- Cools a small motor: draws air along the armature and throws it out sideways through slots in the end housing.
- Datum: a step on the shaft; distances run away from the armature.
- Shaft: 10.08 mm over knurl crests, from the step to 15 mm, where a bearing begins. The fan is pushed on from the bearing's side against the step, and must not slip.
- Baffle with a 28 mm eye on the armature side; its face may lie anywhere from 0.8 mm before the step to level with it.
- Housing hub, 29 mm across, from 14.5 mm; two screw bosses, 7 mm across at radius 23.5, from 14 mm.
- Two sleeved tie rods pass at radius 26.4; each is 4.9 mm across.
- Turns one way, up to 10,000 rpm, in warm, linty air.
- One a motor, 20,000 a year.

The tie rods leave a circle of 47.9 mm, so the fan is 44 mm across and clears them by about 2 mm. At 10,000 rpm its rim moves at 23 m/s, an easy load for PA6-GF30.

A disc 1.6 mm thick closes the bearing's side, and nine straight radial blades face the baffle. They start at radius 10.5, inside the eye's 14, so they take the air as it enters. Their tips stop 1 mm from the step and so clear the baffle wherever it lies. The back of the disc is 2.5 mm from the housing's hub and 2 mm from the screw bosses.

Straight blades and a tapered hub have no undercuts, so a two-plate mould does. The hub is 12 mm long, and its 10 mm bore is reamed for a 0.08 mm press on the knurl. A chamfer at the leading end starts it.

The part in FreeCAD (millimetres):

```python
"""Fan. z = 0 is the back of the disc, 12 mm from the step, and z runs toward the armature."""

from math import radians, tan

import FreeCAD as App
import Part
from FreeCAD import Vector

SEAT_D = 10
FAN_D = 44
FAN_L = 12
FAN_BLADES = 9


def post(d, h, draft):
    """A round boss or core pin standing on z = 0; it widens upward if the draft is positive."""
    return Part.makeCone(d / 2, d / 2 + h * tan(radians(draft)), h)


def blade(length, width, h, draft):
    """A radial blade standing on z = 0, centred on the z axis; it narrows upward on all four sides."""
    x, y = length / 2, width / 2
    inset = h * tan(radians(draft))
    # makeWedge narrows along y, so the wedge is stood up on z
    wedge = Part.makeWedge(-x, 0, -y, -y + inset, -x + inset, x, h, y, y - inset, x - inset)
    return wedge.rotated(Vector(0, 0, 0), Vector(1, 0, 0), 90)


first = blade(11, 1.5, FAN_L - 1, 0.7).translated(Vector(FAN_D / 2 - 6, 0, 0))
blades = [
    first.rotated(Vector(0, 0, 0), Vector(0, 0, 1), i * 360 / FAN_BLADES)
    for i in range(FAN_BLADES)
]

fan = Part.makeCylinder(FAN_D / 2, 1.6).multiFuse([post(14.4, FAN_L, -1)] + blades)
fan = fan.cut(Part.makeCylinder(SEAT_D / 2, FAN_L + 2, Vector(0, 0, -1))).removeSplitter()

# front rim of the bore
rim = [
    e
    for e in fan.Edges
    if isinstance(e.Curve, Part.Circle)
    and abs(e.Curve.Radius - SEAT_D / 2) < 1e-4
    and e.Curve.Center.z > FAN_L / 2
]
fan = fan.makeChamfer(0.4, rim)

result = fan
Part.show(result)
```
